Under a camera drone, 10 mm rails run through rubber grommets. This part holds one grommet and fixes it to a flat sheet.

- Datum: the rail's axis. The sheet's face lies parallel to it, 11.5 mm away.
- The sheet is 1.6 mm thick in four places and 2 mm in two. It has a 4 mm hole opposite the axis, and 2.7 mm holes 7.4 mm to each side, across the rail.
- The grommet is 6 mm long and 15 mm across its flanges, with a groove 3 mm wide and 12.6 mm in diameter.
- A battery clip slides along the rail up to this place and should meet rubber first.
- Load: 40 N away from the sheet in a hard landing.
- The grommet goes in by hand.
- Outdoors, -10 to 45 °C. Six per drone, 60,000 a year.

An eye on a broad foot carries the rail directly under its fixings. At 60,000 a year it is injection moulded in glass-filled nylon, parted at the middle of the eye, with a slide for the foot.

A 3 mm rib with a 12.6 mm hole fills the grommet's groove. On each side a recess 15.4 mm across and 1.25 mm deep takes a flange. The body is 5.5 mm thick, so the 6 mm grommet stands 0.25 mm proud at each face and meets the battery clip first.

The eye's outer radius is 8.8 mm. Its two sides have about 10 mm² each, so 40 N gives 2 MPa of direct pull.

The foot is 20 mm wide. A 3.7 mm peg locates it, and two 1.85 mm pilot holes, 7.1 mm deep, take 2.2 × 8 mm tapping screws. These need no inserts, as the hanger is rarely removed.

The model, in FreeCAD:

```python
"""Rail hanger."""

import FreeCAD as App
import Part
from FreeCAD import Vector

LEAD_IN = 0.4
PILOT_D = 1.85
PILOT_L = 7.1
HANGER_H = 11.5
HANGER_T = 5.5
HANGER_R = 8.8
HANGER_HALF = 10
HANGER_PITCH = 7.4
PEG_D = 3.7
PEG_H = 1.4
GROMMET_HOLE = 12.6
GROMMET_D = 15
GROMMET_PANEL = 3
GROMMET_PLAY = 0.2


def make_rail_hanger():
    """z is the rail's axis; the foot, with its peg and two pilot holes, is at +y."""
    bottom = -HANGER_T / 2
    arc = Part.Arc(Vector(-HANGER_R, 0, bottom), Vector(0, -HANGER_R, bottom), Vector(HANGER_R, 0, bottom)).toShape()
    foot = Part.makePolygon([
        Vector(HANGER_R, 0, bottom),
        Vector(HANGER_HALF, HANGER_H - PILOT_L, bottom),
        Vector(HANGER_HALF, HANGER_H, bottom),
        Vector(-HANGER_HALF, HANGER_H, bottom),
        Vector(-HANGER_HALF, HANGER_H - PILOT_L, bottom),
        Vector(-HANGER_R, 0, bottom),
    ])
    hanger = Part.Face(Part.Wire([arc] + foot.Edges)).extrude(Vector(0, 0, HANGER_T))

    recess = (HANGER_T - GROMMET_PANEL) / 2
    hanger = hanger.cut(Part.makeCylinder(GROMMET_HOLE / 2, HANGER_T, Vector(0, 0, bottom)))
    for z in (bottom, HANGER_T / 2 - recess):
        hanger = hanger.cut(Part.makeCylinder(GROMMET_D / 2 + GROMMET_PLAY, recess, Vector(0, 0, z)))

    peg = Part.makeCylinder(PEG_D / 2, PEG_H, Vector(0, HANGER_H, 0), Vector(0, 1, 0))
    hanger = hanger.fuse(peg).removeSplitter()
    for x in (HANGER_PITCH, -HANGER_PITCH):
        hanger = hanger.cut(Part.makeCylinder(PILOT_D / 2, PILOT_L, Vector(x, HANGER_H, 0), Vector(0, -1, 0)))

    solid = hanger.Solids[0]
    peg_end = [e for e in solid.Edges if e.CenterOfMass.y > HANGER_H + PEG_H - 0.01]
    return solid.makeChamfer(LEAD_IN, peg_end)


result = make_rail_hanger()
Part.show(result)
```
